- Fixed axle for one free-running barrel in the rim of a vehicle wheel.
- All positions count from the barrel's middle. The wheel's two aluminium discs hold the pin in reamed 8 H7 holes, through walls from 52.2 to 59 mm on each side.
- The barrel turns on two dry bushes, bore 8 mm, which lie from 41.5 to 51 mm on each side.
- Outside each wall an open notch leaves 6.5 mm beside the pin's axis for whatever keeps it in. Nothing may pull the discs together.
- Worst load: 2.3 kN across the barrel, standing still. It can come at a barrel's end, and then nearly all of it falls on one bush.
- Floor dust, some water.
- A worn barrel is changed with the wheel in place.
- 640 a year.

The whole load can fall on one bush: 2.3 kN, about 9 mm from the middle of the disc's wall, gives 20 Nm, or some 430 MPa beside the drilled end. Mild steel would bend; C45 takes it only as cold-drawn bar, and is to be load-tested.

The discs bear on the plain shank. A thread there would cut into the aluminium and weaken the pin. Each end has an M5 thread 10 mm deep for a collar screw, which only keeps the pin in and fits the notch.

The length is 118.2 mm against 118 over the walls. The pin stands 0.1 mm proud at each end, so the screws tighten against it and don't draw the discs together.

It is faced and tapped at both ends, then ground centreless to 8 f7, which is 7.972 to 7.987 mm; the model has 7.97 mm. That fit suits both the reamed holes and the dry bushes. Chamfers of 0.5 mm lead it in, and the surface is blackened.

The model, in CadQuery:

```python
"""Barrel pin. Lies in both discs, which bear on its plain shank; its screws only keep it in."""

import cadquery as cq

BARREL_PIN_D = 8
NOTCH_SEAT = 59
BARREL_PIN_FIT, BARREL_PIN_L, BARREL_THREAD = BARREL_PIN_D - 0.03, 2 * NOTCH_SEAT + 0.2, (5, 10)  # f7; it stands proud, so its screws don't twist the discs
LEAD_IN = 0.5  # chamfer round both ends of the pin


def bore_tapped(d, depth):
    """A blind thread under the XY plane, with its core hole and drill point beyond it."""
    core, run_out = (d - PITCHES[d]) / 2, 3 * PITCHES[d]
    return (
        cq.Workplane("XZ")
        .polyline([(0, 0), (0, -depth - run_out - 0.6 * core), (core, -depth - run_out), (core, -depth), (d / 2, -depth), (d / 2, 0)])
        .close()
        .revolve(360, (0, 0, 0), (0, 1, 0))
    )


PITCHES = {3: 0.5, 4: 0.7, 5: 0.8, 6: 1, 8: 1.25, 10: 1.5}


def tapped_shaft(d, length, thread, depth):
    """About its middle, with a thread in each end."""
    hole = bore_tapped(thread, depth).translate((0, 0, length / 2))
    return (
        cq.Workplane("XY")
        .circle(d / 2)
        .extrude(length / 2, both=True)
        .edges("%CIRCLE")
        .chamfer(LEAD_IN)
        .cut(hole)
        .cut(hole.mirror("XY"))
    )


result = tapped_shaft(BARREL_PIN_FIT, BARREL_PIN_L, *BARREL_THREAD)
```
